Design the upper power terminal of a clamped thyristor: 393 A rms (half sine, 250 A mean), 20,000 a year. Datum: stack axis at the heat sink face, z up, mm.

- It lies on a 27 mm molybdenum disc at z 14.5, pressed with 8,500 N from above by an insulating piece with a 31 mm seat.
- Four insulating posts, 6.6 across on a 26 mm square, should centre it.
- A gate contact, 5.2 across, passes through on the axis.
- A thin trigger return lead (AWG24) must be soldered to it on the −x side, clear of the clamped area. The case wall is at x −22.7.
- The cover is lowered over it through a slot 3.2 × 18.6 centred at x 19.2. Cover top z 47, with a ridge to z 48 at x 15.6.
- Finally it must present a busbar face at z 50 with an M8 screw on the stack axis, over a nut held in the cover.

The cover has to pass over this terminal, so the terminal goes in with a straight riser and is folded afterwards. Copper, 2 mm thick, suits both the current and the fold. It is stamped in a progressive die and nickel plated.

The neck is 16 mm wide: 393/32 = 12.3 A/mm². That is high for a long bar, but from foot to busbar the strap is only some 45 mm long. It loses about 5 W, and even if all of this leaves by the busbar, the foot end is only about 9 K warmer. The pad is 18 mm wide and passes the slot with 0.3 mm each side. The fold has a 2.5 mm inside radius and brings the pad over the ridge.

A fold made in place varies a little in position, so the screw hole is a slot, 10.5 mm along the strap and 9 mm across.

The foot is 30 mm across and the posts leave 30.2 mm between them, so they centre it. A 5.5 mm hole clears the gate contact. A tag 5 mm wide reaches out at −x, with a 1.6 mm hole for the return lead beyond the pressed area.

CAD program (build123d, mm):

```python
"""Cathode terminal."""

from build123d import *

BASE_T = 7
STRAP_TOP = 50
STRAP_T = 2
STRAP_W = 16
PAD_W, PAD_TIP, PAD_HEEL, PAD_R = 18, 12.5, 14, 2
BOLT_SLOT_L, BOLT_SLOT_W = 10.5, 9
RISER_X, FOLD_R = 19.5, 2.5
FOOT_BLEND = 2
BEND_R = 2
TAG_X, TAG_Y, TAG_W, TAG_HOLE = -17.5, -5, 5, 1.6  # solder tag of the auxiliary cathode
SEAM = 32.5
PLAY = 0.2
CERAMIC_T = 2
BUFFER_T, GATE_HOLE = 1.5, 5.5
CHIP_D = 30
CHIP_T = 0.5
LOW_FOOT = BASE_T + CERAMIC_T
LOW_BUFFER = LOW_FOOT + STRAP_T
CHIP_Z = LOW_BUFFER + BUFFER_T
HIGH_BUFFER = CHIP_Z + CHIP_T
HIGH_FOOT = HIGH_BUFFER + BUFFER_T
PRESS_Z = HIGH_FOOT + STRAP_T
FROM_X = (Align.MIN, Align.CENTER)


def level(z):
    return Plane.XY.offset(z)


def foot_plan():
    """Foot, with its neck toward +x. It is as wide as the chip, so that the insulating posts centre both."""
    with BuildSketch() as plan:
        Circle(CHIP_D / 2)
        Rectangle(CHIP_D / 2 + PLAY, STRAP_W, align=FROM_X)
        fillet(plan.vertices().filter_by_position(Axis.X, 1, CHIP_D / 2), FOOT_BLEND)
    return plan.sketch


def cathode_foot_plan():
    """The foot with a solder tag for the lead that returns the gate current."""
    with BuildSketch() as plan:
        add(foot_plan())
        SlotCenterPoint((TAG_X / 2, TAG_Y), (TAG_X, TAG_Y), TAG_W)
        fillet(plan.vertices().filter_by_position(Axis.X, -CHIP_D / 2, 0), FOOT_BLEND / 2)
    return plan.sketch


def pad_plan():
    """Busbar pad, with its neck toward +x."""
    with BuildSketch() as plan:
        with Locations((-PAD_TIP, 0)):
            Rectangle(PAD_TIP + PAD_HEEL + (PAD_W - STRAP_W) / 2, PAD_W, align=FROM_X)
        chamfer(plan.vertices().group_by(Axis.X)[-1], (PAD_W - STRAP_W) / 2)
        fillet(plan.vertices().group_by(Axis.X)[0], PAD_R)
    return plan.sketch


def folded_strap(foot):
    """A foot, a riser at +x, and a pad that is folded back over the cover once this is on."""
    low, top = HIGH_FOOT + STRAP_T / 2, STRAP_TOP - STRAP_T / 2
    with BuildPart() as strap:
        with BuildLine(Plane.XZ):
            FilletPolyline((0, low), (RISER_X, low), (RISER_X, SEAM), radius=BEND_R + STRAP_T / 2)
            FilletPolyline((RISER_X, SEAM), (RISER_X, top), (0, top), radius=FOLD_R + STRAP_T / 2)
        with BuildSketch(Plane.YZ):
            with Locations((0, low)):
                Rectangle(STRAP_W, STRAP_T)
        sweep()
        with BuildSketch(level(HIGH_FOOT)):
            add(foot)
        with BuildSketch(level(STRAP_TOP - STRAP_T)):
            add(pad_plan())
        extrude(amount=STRAP_T)
        with BuildSketch(level(STRAP_TOP)):
            SlotOverall(BOLT_SLOT_L, BOLT_SLOT_W)
        extrude(amount=-STRAP_T, mode=Mode.SUBTRACT)
    return strap.part


with BuildPart() as strap:
    add(folded_strap(cathode_foot_plan()))
    with Locations(level(PRESS_Z)):
        Hole(GATE_HOLE / 2, STRAP_T)
        with Locations((TAG_X, TAG_Y)):
            Hole(TAG_HOLE / 2, STRAP_T)

result = strap.part
```
